The foam body of a drone ends in a flat front face, and a plastic nose cap has to come on and off it. This part makes the connection.

Measure from the face: u across from the centre line, v up along it, depth aft. The face leans 18 degrees, its foot further aft.

- The cap's two 2.2 mm screws enter square to the face at u ±38.6, v -13, and reach 6 mm deep.
- Two more rise vertically through the foam at u ±29. They pass load sleeves whose leaning ends lie at v -51.5, 12 mm deep, and reach 5.3 mm beyond them. Pockets there are 5.8 mm wide.
- A 14 x 14 mm pilot's camera sits at v -56.5, with its lead leaving aft.
- The room inside the cap is 106 mm wide at v 0, from v 21 to -68, and 2 mm ahead of the face. Round its two screws the cap bears 1.5 mm ahead of the face.

A hard landing puts 7 N on it from a 120 g payload. 3,000 a year.

Screws for the cap need plastic to bite in, and the foam needs that load spread. So this is a 1.5 mm plate, glued to the foam's face, with its fixings moulded on behind. It follows the body's outline inside the cap, and a large window takes out the middle to save mass.

Each cap screw gets a boss 7 mm deep and 4.8 mm across with a 1.8 mm pilot hole. With the plate's thickness that takes in 7.5 mm of the screw, its point included.

Glue alone could peel, so two lugs reach 15.5 mm back into the foam. At 5.2 x 4.2 mm they slip into their pockets, and the vertical screws cross them with about 3.5 mm of full thread. Those holes lie 72 degrees off the mould's opening direction, so they are drilled in a jig.

Below the window the plate stays whole to carry the pilot's camera, with a 5 mm hole for its lead.

ABS moulds thin, glues well and takes thread-forming screws.

CAD program (CadQuery, mm):

```python
"""Nose frame. Glued to the front of the foam. x is u, y is v, and z points forward from the face, so that depths are negative."""

import math
import cadquery as cq

RIB_DRAFT = 0.6
SCREW_LENGTH = 9.5
PILOT_D = 1.8
BOSS_D = 4.6
CAP_LEAN = 18
CAP_SCREWS = [(side * 38.6, -13) for side in (1, -1)]
LENS_AT = -56.5
FRAME_THICKNESS = 1.5
FRAME_OUTLINE = [(10, 20), (24, 17), (39, 9.5), (51.5, -0.5), (48, -16), (44, -30), (38, -43), (32, -52), (25, -59.5), (17, -64.5), (8, -67)]
FRAME_WINDOW = [(30, 6), (34, -4), (33, -30), (25, -46)]
LUG_X, LUG_UNDER, LUG_SIZE, LUG_LENGTH, LUG_SCREW_BACK = 29, -51.5, (5.2, 4.2), 15.5, 12
SLEEVE_SHANK = 3


def slope(degrees):
    return math.tan(math.radians(degrees))


def peg(x, y, start, end, d, draft):
    """A round peg or hole along z, d across at its start and widening by the draft toward its end."""
    length = abs(end - start)
    return cq.Workplane(obj=cq.Solid.makeCone(
        d / 2, d / 2 + length * slope(draft), length,
        cq.Vector(x, y, start), cq.Vector(0, 0, math.copysign(1, end - start))))


def pad(x, y, start, end, size, draft):
    """The same with a rectangular section."""
    grow = 2 * abs(end - start) * slope(draft)
    return (
        cq.Workplane("XY", origin=(x, y, start))
        .rect(*size)
        .workplane(offset=end - start)
        .rect(size[0] + grow, size[1] + grow)
        .loft(ruled=True)
    )


def moulded_frame():
    whole = lambda half: [*half[::-1], *((-x, y) for x, y in half)]
    frame = (
        cq.Workplane("XY")
        .polyline(whole(FRAME_OUTLINE)).close()
        .polyline(whole(FRAME_WINDOW)).close()
        .extrude(FRAME_THICKNESS)
        .edges("|Z").fillet(3)
        .moveTo(0, LENS_AT).circle(2.5).cutBlind(FRAME_THICKNESS)
    )
    for at in CAP_SCREWS:
        frame = frame.union(peg(*at, 0, -7, BOSS_D + 0.2, -1))
        frame = frame.cut(peg(*at, FRAME_THICKNESS, -7, PILOT_D, -0.25))
    for side in (1, -1):
        frame = frame.union(pad(side * LUG_X, LUG_UNDER + LUG_SIZE[1] / 2, 0, -LUG_LENGTH, LUG_SIZE, -RIB_DRAFT))
    return frame


# where the load sleeves' flanges seat, square to the aircraft's own z (up)
lean = math.radians(CAP_LEAN)
chin = cq.Workplane(
    cq.Plane(origin=(0, LUG_UNDER, -LUG_SCREW_BACK), xDir=(1, 0, 0), normal=(0, math.cos(lean), -math.sin(lean)))
).workplane(offset=-SLEEVE_SHANK)

chin_pilots = (
    chin.pushPoints([(side * LUG_X, 0) for side in (1, -1)])
    .circle(PILOT_D / 2)
    .extrude(SCREW_LENGTH + 1)
)

result = moulded_frame().cut(chin_pilots)
```
